The cap closes the rod end of a hydraulic knee cylinder. Heights z are from the cylinder's lower pivot; x points to the rear.

- Cylinder: M28 × 1 thread up to z 82.6, then a 28.4 mm seal bore to its face at z 85. Under the thread are bores of 26.3 mm (z 72.9 to 76.4) and 25 mm (below z 71.8). Galleries at z 72.5–73.9 and 77–78.6 must stay separate at 200 bar.
- The piston's top reaches z 68.9, and 130 bar push the cap outward. A recess in the piston, 13 mm wide and 1.5 mm deep, clears the end of the rod bush.
- It carries a 12 mm rod bush from z 68 to 84 and a 10 × 14 × 3 rod seal for a 10 mm rod. The lower gallery feeds stance oil into the bush through a 1.2 mm hole.
- A 4 mm spool, the trigger, slides parallel to the rod at x -8.9, up to z 94.2, past a 3 mm port at z 78.3. A 4.4 mm throat is pressed into the mouth of its bore, from z 69.5 to 75.8.
- A hand collar with a 30.3 mm bore turns on it at z 89 to 91.4.
- A cover sits at z 107, centred by a 16 mm bore and held by six M2.5 screws at radius 12.5.

Yearly need: 1,500.

Nearly everything here is round and coaxial with the rod, so the cap is turned from 7075, then drilled and anodised.

The 130 bar on 28 mm, less the rod, push with about 7 kN. Over 3.7 mm of thread that is 7,000 / (π × 28 × 3.7) = 22 MPa of nominal shear.

Each gallery has an O-ring groove under it, on lands of 24.95 and 26.25 mm. Because the lands are stepped, the lower ring passes the upper bore without dragging. The 0.05 mm of play leaves the rings little gap to creep into.

The spool's bore opens downward, so it needs no plug. A slanted drilling brings the upper chamber's pressure to its top, and a groove round the rod drains leakage there, which keeps stance pressure off the rod seal.

Inside the collar the cap narrows to a 14 mm neck to save mass. Tightening through the two pin-spanner holes at 10 N m puts about 26 MPa of shear in it.

CAD program (build123d, mm):

```python
"""Top cap."""

from math import acos, cos, hypot, radians, sin, tan
from typing import NamedTuple
from build123d import *

SHIN, LEVER = 160, 28  # knee axis to foot pivot, and to rod eye
TRIP = 2


def span(flexion):
    """The cylinder's length between its pivots."""
    return hypot(SHIN - LEVER * sin(radians(flexion)), LEVER * cos(radians(flexion)))


ROD_D = 10
BODY_TOP = 85
GLAND_D = 25
GLAND_THREAD = 28
GLAND_SEAL_D = 28.4
GLAND_SEAL_Z = 82.6
GALLERY = (77, 78.6)
STANCE_GALLERY_D = 26.3
STANCE_GALLERY = (72.5, 73.9)
STANCE_WAY_D = 1.2
PORT_D = 3
STEM_BORE = 4
CAP_BOTTOM = 69.5
CAP_TOP = 112
STEM_D = 30
GUIDE_Z = 68
GUIDE_L = 16
GUIDE_D = 12
ROD_SEAL_D = 14
ROD_SEAL_Z = 103
ROD_SEAL_W = 3
WIPER_D = 16
WIPER_SUNK = 3.6
TRIGGER_X = -8.9
TRIGGER_PORT = 78.3
TRIGGER_ROOF = 94.2
THROAT_SEAT_D = 4.4
CAP_FLANGE_Z = 103
CAP_SEAT = 107
SPANNER_R = 12
SPANNER_D = 3
CROWN_SCREW_R = 12.5
CROWN_SCREW_ANGLES = (50, 80, 130)
CROWN_SCREW_D = 2.5
CROWN_SCREW_SEAT = 110.2
WEB_Z = 89
WEB_T = 2.4
POINT = tan(radians(31))  # a twist drill's cone: height over radius
TRIGGER_FLOOR = TRIGGER_PORT - PORT_D / 2 - (span(-TRIP) - span(0))


def rounded(corners):
    """For each corner (u, v) its point, and for each (u, v, radius) the three points of its arc."""
    spots, runs = [Vector(*c[:2]) for c in corners], []
    for k, corner in enumerate(corners):
        here = spots[k]
        if len(corner) < 3:
            runs.append([here])
            continue
        back, on = (spots[k - 1] - here).normalized(), (spots[(k + 1) % len(spots)] - here).normalized()
        half = acos(back.dot(on)) / 2
        lead = corner[2] / tan(half)
        runs.append([here + back * lead, here + (back + on).normalized() * corner[2] * (1 / sin(half) - 1), here + on * lead])
    return runs


def outline(corners, plane=Plane.XY):
    """A closed sketch through corners (u, v) or (u, v, radius)."""
    runs, edges = rounded(corners), []
    for run, following in zip(runs, runs[1:] + runs[:1]):
        if len(run) == 3:
            edges.append(Edge.make_three_point_arc(*run))
        if (following[0] - run[-1]).length > 1e-6:
            edges.append(Edge.make_line(run[-1], following[0]))
    return plane * Face(Wire(edges))


def section(profile):
    """The half section of a turned piece, from (diameter, z) or (diameter, z, radius)."""
    return outline([(d / 2, *rest) for d, *rest in profile], Plane.XZ)


def groove(land, floor, ends):
    """Going down a turned piece."""
    return [(land, ends[1]), (floor, ends[1]), (floor, ends[0]), (land, ends[0])]


def peg(at, along, d, length):
    return Solid.make_cylinder(d / 2, length, Plane(at, z_dir=along))


def polar(r, angle, z=0):
    return Vector(r * cos(radians(angle)), r * sin(radians(angle)), z)


class Drilling(NamedTuple):
    """A drilled hole; a thread is drawn at its major diameter, sunk is the diameter of a lead-in, and a flat one has no point."""

    at: tuple
    along: tuple
    d: float
    depth: float
    tap: float = 0
    tap_depth: float = 0
    reamed: bool = False
    sunk: float = 0
    flat: bool = False

    def tool(self):
        plain = [(self.sunk + 0.02, -0.01), (self.d, (self.sunk - self.d) / 2)] if self.sunk else [(self.d, -0.01)]
        mouth = [(self.tap, -0.01), (self.tap, self.tap_depth), (self.d, self.tap_depth)] if self.tap else plain
        profile = [(0, -0.01), *mouth, (self.d, self.depth), (0, self.depth + (0 if self.flat else self.d / 2 * POINT))]
        return Plane(self.at, z_dir=self.along) * Solid.revolve(section(profile), 360, Axis.Z)


def toward(start, end, d, before=0.0, past=0.0):
    way = (Vector(end) - Vector(start)).normalized()
    return Drilling(Vector(start) - way * before, way, d, (Vector(end) - Vector(start)).length + before + past)


UP, DOWN = (0, 0, 1), (0, 0, -1)
STANCE_SEAL, GALLERY_SEAL, CAP_GROOVE_DEPTH, CAP_PLAY = (70.3, 71.6), (74.7, 76), 0.75, 0.05  # a groove under each gallery, for an O-ring of 1 mm cord
CAP_GALLERY_D, CAP_GALLERY = 23.8, (TRIGGER_PORT - PORT_D / 2, GALLERY[1] - 0.2)  # the floor of both galleries, and the ends of the trigger's
CAP_NECK_D, CAP_NECK_Z, CAP_BOSS_D, CAP_BOSS_Z = 14, TRIGGER_ROOF + 2.5, 17.5, ROD_SEAL_Z - 2  # the neck inside the collar, and the boss under the rod's seal
CAP_WAIST_D, CAP_WAISTS = 24.5, [(BODY_TOP + 1.5, WEB_Z), (WEB_Z + WEB_T, CAP_NECK_Z)]  # each side of the collar's journal
LOWER_LAND_D, UPPER_LAND_D = (d - CAP_PLAY for d in (GLAND_D, STANCE_GALLERY_D))
STANCE_SEAL_D, GALLERY_SEAL_D = (d - 2 * CAP_GROOVE_DEPTH for d in (GLAND_D, STANCE_GALLERY_D))
CAP_SEAL_D, CAP_THREAD_START = GLAND_SEAL_D - 2.5, [(UPPER_LAND_D, CAP_GALLERY[1]), (GLAND_THREAD, CAP_GALLERY[1] + 0.5)]
CAP_SPIGOT = [(GLAND_D - 0.6, CAP_BOTTOM), (LOWER_LAND_D, CAP_BOTTOM + 0.3), *groove(LOWER_LAND_D, STANCE_SEAL_D, STANCE_SEAL)[::-1],
              *groove(LOWER_LAND_D, CAP_GALLERY_D, STANCE_GALLERY)[:0:-1], (UPPER_LAND_D, STANCE_GALLERY[1]), *groove(UPPER_LAND_D, GALLERY_SEAL_D, GALLERY_SEAL)[::-1],
              *groove(UPPER_LAND_D, CAP_GALLERY_D, CAP_GALLERY)[:0:-1], *CAP_THREAD_START, (GLAND_THREAD, GLAND_SEAL_Z),
              (CAP_SEAL_D, GLAND_SEAL_Z), (CAP_SEAL_D, BODY_TOP), (STEM_D, BODY_TOP), *groove(STEM_D, CAP_WAIST_D, CAP_WAISTS[0])[::-1],
              *groove(STEM_D, CAP_WAIST_D, CAP_WAISTS[1])[:0:-1], (CAP_NECK_D, CAP_NECK_Z), (CAP_NECK_D, CAP_BOSS_Z), (CAP_BOSS_D, CAP_BOSS_Z), (CAP_BOSS_D, CAP_FLANGE_Z), (STEM_D, CAP_FLANGE_Z)]
WIPER_FLOOR, CROWN_PILOT_D = CAP_TOP - WIPER_SUNK, WIPER_D - 0.05
CAP_HEAD = [(STEM_D, CAP_SEAT - 0.3), (STEM_D - 0.6, CAP_SEAT), (CROWN_PILOT_D, CAP_SEAT), (CROWN_PILOT_D, WIPER_FLOOR - 0.3), (CROWN_PILOT_D - 0.6, WIPER_FLOOR)]  # it centres the cover
ROD_HOLE_D, ROD_GROOVE = ROD_D + 0.15, (ROD_SEAL_Z, ROD_SEAL_Z + ROD_SEAL_W + 0.3)
GUIDE_SEAT = [(ROD_HOLE_D, GUIDE_Z + GUIDE_L), (GUIDE_D, GUIDE_Z + GUIDE_L), (GUIDE_D, CAP_BOTTOM + 0.3), (GUIDE_D + 0.4, CAP_BOTTOM)]
LEAK_GROOVE_D, LEAK_GROOVE = 15, (TRIGGER_ROOF - 2, TRIGGER_ROOF)  # it opens into the top of the trigger's bore, and so keeps the stance pressure off the rod's seal
CAP_BORE = [(ROD_HOLE_D, WIPER_FLOOR), *groove(ROD_HOLE_D, ROD_SEAL_D, ROD_GROOVE), *groove(ROD_HOLE_D, LEAK_GROOVE_D, LEAK_GROOVE), *GUIDE_SEAT]
STANCE_FEED = Drilling((CAP_GALLERY_D / 2, 0, sum(STANCE_GALLERY) / 2), (-1, 0, 0), STANCE_WAY_D, (CAP_GALLERY_D - ROD_D) / 2)  # through cap and bush together, after pressing
THROAT_H = TRIGGER_FLOOR - CAP_BOTTOM
SENSING_D, SENSING_SPOT_D, SENSING_SPOT_DEPTH = 1.8, 3, 0.8
SENSING_WAY = toward(polar(0.4 - TRIGGER_X, 235, CAP_BOTTOM), (TRIGGER_X, 0, TRIGGER_ROOF - 1.5), SENSING_D, -SENSING_SPOT_DEPTH)
TRIGGER_WAYS = [  # the trigger goes in from below, so that its bore needs no plug
    Drilling((-GLAND_THREAD / 2, 0, TRIGGER_PORT), (1, 0, 0), PORT_D, GLAND_THREAD / 2 + TRIGGER_X),
    SENSING_WAY,
    Drilling((TRIGGER_X, 0, CAP_BOTTOM), UP, THROAT_SEAT_D, THROAT_H, reamed=True),
    Drilling((TRIGGER_X, 0, CAP_BOTTOM), UP, STEM_BORE, TRIGGER_ROOF - CAP_BOTTOM, reamed=True),
]
CROWN_SCREWS = [polar(CROWN_SCREW_R, side * angle, CROWN_SCREW_SEAT) for side in (1, -1) for angle in CROWN_SCREW_ANGLES]
CROWN_TAPS = [Drilling((at.X, at.Y, CAP_SEAT), DOWN, 2.05, 6, CROWN_SCREW_D, 5.2) for at in CROWN_SCREWS]
SPANNER_HOLES = [Drilling((way * SPANNER_R, 0, CAP_SEAT), DOWN, SPANNER_D, 4.5) for way in (1, -1)]  # for a pin spanner

with BuildPart() as cap:
    revolve(section(CAP_SPIGOT + CAP_HEAD + CAP_BORE), Axis.Z)
    add(peg(SENSING_WAY.at, -SENSING_WAY.along, SENSING_SPOT_D, 3), mode=Mode.SUBTRACT)
    for hole in (*TRIGGER_WAYS, STANCE_FEED, *CROWN_TAPS, *SPANNER_HOLES):
        add(hole.tool(), mode=Mode.SUBTRACT)

result = cap.part
```
